Design the rear wall of a welded box column that turns with a lifting arm. It fits between two side walls whose inner faces are 288 mm apart, from 515 mm above the floor, clear of a fixed disc at 510, up to a head plate at 2,140. The column bends with 6.5 kN m over a depth of 300 mm. Two hoses leave through a standard oblong grommet, 65 x 130 mm and upright, centred 65 mm to one side of the middle at 1,450 up. Their clips need M4 threads 94 and 38 mm to that same side, at 1,670 and 2,080. A stop bar lies inside on its own ledges, which must take all its load; two M8 screws through this wall, 115 mm each side of the middle at 1,811, only keep it in place. Yearly need: 40.

The wall closes the box and takes tension as the arm leans forward. If front and back carried the whole moment alone, each would see about 6.5 kN m / 0.295 m = 22 kN. At the grommet's opening 223 mm of width remain; in 5 mm plate that is 20 MPa. So 5 mm S355 is ample, and it also holds the M4 threads.

It is a plain rectangle, 288 x 1,625 mm, laser-cut and set between the side walls, so the welds run along its long edges. The hose opening has full round ends, which suit the grommet and leave no sharp corners in a loaded wall.

The stop bar's screws pass through upright slots, 9 x 15 mm. They let the bar settle about 3.5 mm up or down onto its ledges before the screws are tightened, so a blow on the stops goes into the ledges and not into the screws.

The model, in CadQuery:

```python
"""Column back, drawn lying flat: x from the column's middle, y up from the floor, z = 0 the outer face."""

import math

import cadquery as cq

PIVOT_Z = 1960  # boom pivot
LIFT_UP = 30  # the boom's travel up from level, in degrees
CLEAR = {4: 4.5, 5: 5.5, 6: 6.6, 8: 9, 10: 11, 12: 13.5, 20: 22}
LEAD_D = 16
LINE_D = 12
CLIP_REACH = 8
CLIP_SCREW = 4
BASE_T = 60
FOOT_T = 20
PEDESTAL_H = 380
PEDESTAL_Z = BASE_T + FOOT_T
DISC_T = 50
DISC_Z = PEDESTAL_Z + PEDESTAL_H
COLUMN_W, SLEW_GAP = 300, 5
SIDE_T = 6
WALL_T = 5
COLUMN_Z = DISC_Z + DISC_T + SLEW_GAP
TOP_Z = 2140
HALF = COLUMN_W / 2
INSIDE_Y = HALF - SIDE_T
BUMPER_H = 30
BUMPER_BAR_T = 20
BUMPER_BAR_SCREWS_Y = (-115, 115)
BUMPER_BAR_SLOT = 15
HOSE_SLOT, HOSE_SLOT_AT = (65, 130), (65, 1450)
BACK_CLIPS_Z, BACK_LEAD_Y, BACK_LINE_Y = (1670, 2080), 78, 52
STOP_BAR_AT = 260  # a round bar on the boom, behind its pivot; the stop bar on the ledges is BUMPER_BAR
STOP_BAR_UP = 10
STOP_BAR_D = 40
LOWER_STOP_Z = PIVOT_Z - STOP_BAR_AT * math.sin(math.radians(LIFT_UP - STOP_BAR_UP))
BUMPER_BAR_Z = LOWER_STOP_Z - STOP_BAR_D / 2 - BUMPER_H - BUMPER_BAR_T


def clip_arm(d):
    """From a hose's axis to the screw of its clip."""
    return d / 2 + CLIP_REACH


BACK_CLIP_HOLES = [(y, z) for y in (BACK_LEAD_Y + clip_arm(LEAD_D), BACK_LINE_Y - clip_arm(LINE_D)) for z in BACK_CLIPS_Z]
BUMPER_BAR_HOLES = [(y, BUMPER_BAR_Z + BUMPER_BAR_T / 2) for y in BUMPER_BAR_SCREWS_Y]

back = (
    cq.Workplane("XY")
    .moveTo(0, (COLUMN_Z + TOP_Z) / 2)
    .rect(2 * INSIDE_Y, TOP_Z - COLUMN_Z)
    .pushPoints([HOSE_SLOT_AT])
    .slot2D(HOSE_SLOT[1], HOSE_SLOT[0], 90)
    .pushPoints(BUMPER_BAR_HOLES)
    .slot2D(BUMPER_BAR_SLOT, CLEAR[8], 90)
    .pushPoints(BACK_CLIP_HOLES)
    .circle(CLIP_SCREW / 2)
    .extrude(WALL_T)
)

result = back
```
